Behind a robot's gearbox, motor cables loop close to a round well in which a hollow shaft turns. The scanner's lead passes through the middle of that shaft. A guard must keep the cables out of the well and let the lead through.

From the shaft's axis, on the gearbox's flat rear face:
- the well is 107 mm across at its mouth and 28 mm deep;
- the face reaches 79 mm to either side, 82 mm down, with its lower corners cut off, and 49.6 mm up, where the casting slopes away;
- there are four M4 threads, at 66 mm to either side and 12 mm up, and at 38 mm to either side and 66 mm down;
- the lead's entry bush is 41 mm across, and its plugs must pass;
- a gap up to 5 mm wide at the well's edge is allowed.

No load but the cables' own push. 100 a year.

A flat plate on the rear face is enough. I cut it by laser from 2 mm DC01, which stays flat under a cable's push, and it needs neither bends nor machining.

The hole in the middle is 64 mm. That leaves over 11 mm all round the lead's bush, so plugs and fingers get through, and still covers a ring at least 17 mm wide over the well.

The outline follows the face: 154 mm wide, with the lower corners cut back to 88 mm. The top edge is straight, 49 mm above the axis, because the casting falls away just beyond. The well's rim reaches a little higher, so a sliver of about 4 mm stays open there, within what is allowed.

Four 4.5 mm holes take the screws. The corners have 6 mm radii, and tumbling takes off the burr, since cables lie against the plate. Powder coat keeps it from rusting.

CAD program (build123d, mm):

```python
"""Gearbox plate. y points up, and the shaft's axis stands at x = 0, y = 250."""

from collections import namedtuple
from build123d import *

Bolts = namedtuple("Bolts", "size length level way grip sink points head washers", defaults=["Screw", None])
CLEARANCE = {3: 3.4, 4: 4.5, 5: 5.5, 6: 6.6, 8: 9, 10: 11, 12: 13.5, 16: 18}


def grid(us, vs):
    return [(u, v) for u in us for v in vs]


def about_v(*half):
    return [*half, *((-u, v, *r) for u, v, *r in reversed(half) if u)]


ELBOW_RISE = 250
GEARBOX_BACK = 86
BACK_PLATE_BOLTS = Bolts(4, 10, GEARBOX_BACK, -1, 2, 0, grid((-66, 66), [262]) + grid((-38, 38), [184]), "Button screw")


def outline(corners):
    """A sketch from corners (u, v, radius)."""
    with BuildSketch() as sketch:
        area = sum(a[0] * b[1] - a[1] * b[0] for a, b in zip(corners, corners[1:] + corners[:1]))
        Polygon(*[c[:2] for c in (corners if area > 0 else corners[::-1])], align=None)
        for u, v, *radius in corners:
            if radius and radius[0]:
                fillet(sketch.vertices().sort_by_distance((u, v, 0))[0], radius[0])
    return sketch.face()


with BuildPart() as plate:
    with BuildSketch():
        add(outline(about_v((44, 172, 6), (77, 210, 6), (77, 299, 6))))
        with Locations((0, ELBOW_RISE)):
            Circle(32, mode=Mode.SUBTRACT)
        with Locations(*BACK_PLATE_BOLTS.points):
            Circle(CLEARANCE[BACK_PLATE_BOLTS.size] / 2, mode=Mode.SUBTRACT)
    extrude(amount=BACK_PLATE_BOLTS.grip)

result = plate.part
```
